A braked roller holds back stretch film with up to 200 N, and this is its body, of which 400 a year are wanted. A rubber sleeve of 70.1 mm bore and 505 mm length is glued over it from end to end, and a steel disc is welded into each end; the discs are turned to suit its bore, centre it on the shaft and pass on 8 N m of braking torque. The film is 500 mm wide and spreads its pull along the whole length, and the shaft's bearing seats are ground only after welding.

The sleeve fixes the outside at 70 mm and the length at 505 mm, which leaves wall and material to choose. I take S235 precision tube with a 2 mm wall, sawn square to length. It is round and straight enough as drawn to need no turning, and mild steel welds readily to the discs.

Film pull spread over the length bends it with 200 x 0.505 / 8 = 12.6 N m. The section has 7,060 mm³, so the stress is under 2 MPa, and 8 N m of torque add next to nothing. The wall is therefore set by welding and handling. Even so the tube weighs only 1.7 kg. It has no holes or steps, and the whole outside is free for glue.

The model, in build123d:

```python
"""Roller tube."""

from functools import cache
from build123d import *

LEAD_IN = 0.5
ROLLER_TUBE = 70
ROLLER_WALL = 2
ROLLER_L = 505
CUT = Mode.SUBTRACT


def outline(*corners):
    """A sketch through corners (x, y), or (x, y, radius) where rounded."""
    with BuildSketch(mode=Mode.PRIVATE) as sketch:
        Polygon(*[corner[:2] for corner in corners], align=None)
        for x, y, radius in (corner for corner in corners if len(corner) == 3):
            fillet(sketch.vertices().sort_by_distance((x, y, 0))[0], radius)
    return sketch.sketch


def turned(start, *steps, lead=LEAD_IN):
    """Adds a round body along Z from start, by steps (diameter, up to z), with a lead-in on each outer corner."""
    points, radii = [(0, start)], [0, *(d / 2 for d, _ in steps), 0]
    for before, r, after, (_, end) in zip(radii, radii[1:], radii[2:], steps):
        first, last = (min(lead, max(r - other, 0)) for other in (before, after))
        points += [(r - first, start), (r, start + first), (r, end - last), (r - last, end)]
        start = end
    revolve(Plane.XZ * outline(*dict.fromkeys(points), (0, start)), Axis.Z)


def bored(start, *steps, lead=LEAD_IN):
    """Cuts a through bore along Z from start, by steps (diameter, up to z), with a lead-in at both mouths."""
    points = [(0, start), (steps[0][0] / 2 + lead, start)]
    start += lead
    for d, end in steps:
        points += [(d / 2, start), (d / 2, end)]
        start = end
    points[-1:] = [(d / 2, end - lead), (d / 2 + lead, end), (0, end)]
    revolve(Plane.XZ * outline(*dict.fromkeys(points)), Axis.Z, mode=CUT)


def ring(outside, bore, height, lead=0):
    with BuildPart() as part:
        turned(0, (outside, height), lead=lead)
        bored(0, (bore, height), lead=lead)
    return part.part


@cache
def make_roller_tube():
    return ring(ROLLER_TUBE, ROLLER_TUBE - 2 * ROLLER_WALL, ROLLER_L)


result = make_roller_tube()
```
